Exhaust gas leaves an upright silencer through this pipe. The driver sits about 1 m behind it. Heights are from the top edge of the silencer's can, on its axis.

1. The pipe passes a 38.4 mm hole in the silencer's top, 20 to 21.5 mm up, and another in an inner ring, 73 to 75 mm down. Both are thin sheet and carry it.
2. It opens at least 10 mm below the ring.
3. The outlet points forward, at least 30 degrees from upright.
4. Nothing is higher than 200 mm.
5. The engine is a 25.7 kW diesel that shakes at 58 Hz; surfaces reach up to 600 °C.
6. The silencer's top is slid on over the pipe's lower end.
7. 200 a year.

Two 38.4 mm holes call for 38 mm tube. I take S235 with a 2 mm wall, which leaves a 34 mm bore and welds well to thin sheet. Heat-resistant paint protects it.

The lower 143 mm are straight. They start 95 mm below the can's edge, 20 mm past the ring, and run to 48 mm above it. The bend thus begins 26 mm above the silencer's top, so the top and the ring both slide on from below before welding. Held at two heights more than 90 mm apart, the pipe can't rock in either sheet.

One bend of 35 degrees turns the gas forward, away from the driver. Its radius is 76 mm, twice the tube's diameter. The mouth's highest point is about 137 mm up.

CAD program (CadQuery, mm):

```python
"""Tail pipe."""

import math
import cadquery as cq

SILENCER_Z = (1020, 1280)
EXHAUST_PIPE = (38, 2)
SILENCER_RINGS = (1095, 1205)
EXHAUST_BEND = 76
TAIL_PIPE = [(0, 0, SILENCER_RINGS[1] - 20 - SILENCER_Z[1]), (0, 0, 72), (-38, 0, 126)]


def centre_line(points, radius):
    """Straights through the points, with a bend at each corner."""
    points = [cq.Vector(x, z) for x, _, z in points]
    path = cq.Workplane("XZ").moveTo(points[0].x, points[0].y)
    for before, here, after in zip(points, points[1:], points[2:]):
        a, b = (before - here).normalized(), (after - here).normalized()
        leg = radius / math.tan(a.getAngle(b) / 2)
        start, end = here + a * leg, here + b * leg
        path = path.lineTo(start.x, start.y).tangentArcPoint((end.x, end.y), relative=False)
    return path.lineTo(points[-1].x, points[-1].y)


def make_tail_pipe():
    outside, wall = EXHAUST_PIPE
    return (
        cq.Workplane("XY", origin=TAIL_PIPE[0])
        .circle(outside / 2)
        .circle(outside / 2 - wall)
        .sweep(centre_line(TAIL_PIPE, EXHAUST_BEND))
    )


result = make_tail_pipe()
```
